Split logs rest on a sheet-metal tray beside a log splitter's beam. This part carries one end of the tray.

Datum: centre of a steel pad's face on the beam; x along the beam, y outward, z up, right-handed.

- Pad: 40 mm along x, 64 mm high, two M10 tapped holes at z ±17.
- Tray's end flange: its inner face is at x −27, and the bracket lies against it. Two M10 bolts at y 45.2, z 40.9 and y 160.1, z 71.7. The tray therefore slopes up outward at 15°.
- The flange is rounded to 13 mm about the outer bolt, and the bracket shouldn't show past it at the outer end.
- The tray's long edges are rolled down, and their lips reach to x −25, over the arm. The inner lip's lower edge is at y 18.4, z 34.5; the outer lip's inside runs 15 mm from the outer bolt's centre.
- Load: 450 N, at worst all on the outer edge at this end.
- Outdoors, knocked by logs.
- Two a machine, 4,000 a year.

The pad and the tray's flange stand at right angles, so one plate with one bend joins them. It is 6 mm S235, laser-cut, bent and painted. All four holes are plain 11 mm, which gives room to line up the tray.

The foot covers the pad's full 64 mm height. The arm starts at that depth, steps up to about 80 mm outside the tray's inner lip, and tapers outward from there, because the bending moment falls off the same way. Just outside the inner tray bolt it is still 34 mm deep. With 450 N about 120 mm further out, stress there is 450 × 120 / (6 × 34² / 6) = 47 MPa, so the arm has a good margin for knocks.

The foot has less, and sets the plate's thickness. The load stands about 177 mm out from the pad and tips the foot about its lower edge, 49 mm below the upper pad bolt, which holds it with 450 × 177 / 49 = 1,630 N. The arm's middle is 14 mm beyond that bolt's washer, so the upper 32 mm of the foot bends with 1,630 × 14 / (32 × 6² / 6) = 119 MPa. S235 yields at 235 MPa, so about half is left for knocks. In a 5 mm plate the foot would see 1,630 × 14.5 / (32 × 5² / 6) = 177 MPa, and a hard knock could bend it for good.

The outer end reaches 12 mm past its bolt's centre and has R11 corners, so it stays inside the flange's edge, but for its lower corner, which passes it by 0.15 mm because the underside slopes. That is less than the play in the bolt holes. The upper edge follows the tray's slope, below its sheet.

CAD program (OpenSCAD, mm):

```openscad
/*
Left tray bracket. The arm's inner face lies on x = 0; side 1 holds a tray's +x end, side -1 its -x end.

y counts from the beam's middle and z from the ground: the centre of the pad's face is at (21, 70, 580).
*/

$fn = 96;
eps = 0.01;

BEAM_W = 116;
M10_HOLE = 11;
TRAY_L = 400;
TRAY_T = 2;
TRAY_SLOPE = 15;
TRAY_FLAT = 126;
TRAY_R = 17;
TRAY_Y = 104;  // inner edge of the flat
TRAY_Z = 635.5;
TRAY_BOLTS = [7, TRAY_FLAT];
TRAY_EAR = TRAY_R - 2 * TRAY_T;
PAD_DX = 171;
PAD_Z = 580;
PAD_W = 40;
PAD_H = 64;
PAD_T = 12;
PAD_PITCH = 34;
BRACKET_T = 6;

function unit(v) = v / norm(v);

// Points of the arc that rounds corner p between its neighbours a and b.
function fillet(a, p, b, r) =
    let (
        u = unit(a - p),
        v = unit(b - p),
        half = acos(u * v) / 2,
        centre = p + unit(u + v) * r / sin(half),
        start = p + u * r / tan(half) - centre,
        turn = -sign(cross(u, v)) * (180 - 2 * half),
        n = ceil($fn * abs(turn) / 360)
    )
    [for (i = [0:n])
        let (w = turn * i / n)
        centre + [start.x * cos(w) - start.y * sin(w),
                  start.x * sin(w) + start.y * cos(w)]];

// A polygon through corners [x, y] or [x, y, radius].
module outline(corners) {
    n = len(corners);
    xy = [for (c = corners) [c.x, c.y]];
    polygon([for (i = [0:n - 1])
        each len(corners[i]) > 2
            ? fillet(xy[(i + n - 1) % n], xy[i], xy[(i + 1) % n], corners[i][2])
            : [xy[i]]]);
}

function on_tray(y, z) = [
    TRAY_Y + y * cos(TRAY_SLOPE) - z * sin(TRAY_SLOPE),
    TRAY_Z + y * sin(TRAY_SLOPE) + z * cos(TRAY_SLOPE)
];

BRACKET_Y = BEAM_W / 2 + PAD_T;
ARM_DX = TRAY_L / 2 - TRAY_T - BRACKET_T;
side = -1;

t = BRACKET_T;
low = PAD_Z - PAD_H / 2;
high = PAD_Z + PAD_H / 2;
foot = ARM_DX - PAD_DX + PAD_W / 2;
root = BRACKET_Y + 2 * t;
r = TRAY_EAR - 1;
tip = TRAY_FLAT + r;
top = r - TRAY_R;
under = -r - TRAY_R;

module arm_outline() {
    difference() {
        outline([
            [root, low],
            [root + 24, low, 12],
            [each on_tray(22, under - 10), 8],
            [each on_tray(tip, under), r - 1],
            [each on_tray(tip, top), r - 1],
            [each on_tray(-6, top), 10],
            [root + 18, high, 3],
            [root, high]
        ]);
        for (y = TRAY_BOLTS)
            translate(on_tray(y, -TRAY_R))
                circle(d = M10_HOLE);
    }
}

module arm() {
    rotate([90, 0, 90])
        linear_extrude(t)
            arm_outline();
}

module foot_outline() {
    outline([
        [-foot, BRACKET_Y],
        [t, BRACKET_Y, 2 * t],
        [t, root + 1],
        [0, root + 1],
        [0, BRACKET_Y + t, t],
        [-foot, BRACKET_Y + t]
    ]);
}

module foot() {
    intersection() {
        translate([0, 0, low])
            linear_extrude(PAD_H)
                foot_outline();
        // rounds the free end of the pad
        translate([0, root + 1 + eps, 0])
            rotate([90, 0, 0])
                linear_extrude(root + 1 - BRACKET_Y + 2 * eps)
                    outline([
                        [-foot, low, 6],
                        [t + eps, low],
                        [t + eps, high],
                        [-foot, high, 6]
                    ]);
    }
}

module part() {
    difference() {
        union() {
            foot();
            arm();
        }
        for (dz = [-PAD_PITCH / 2, PAD_PITCH / 2])
            translate([PAD_DX - ARM_DX, BRACKET_Y - eps, PAD_Z + dz])
                rotate([-90, 0, 0])
                    cylinder(d = M10_HOLE, h = t + 2 * eps);
    }
}

if (side < 0)
    mirror([1, 0, 0]) part();
else
    part();
```
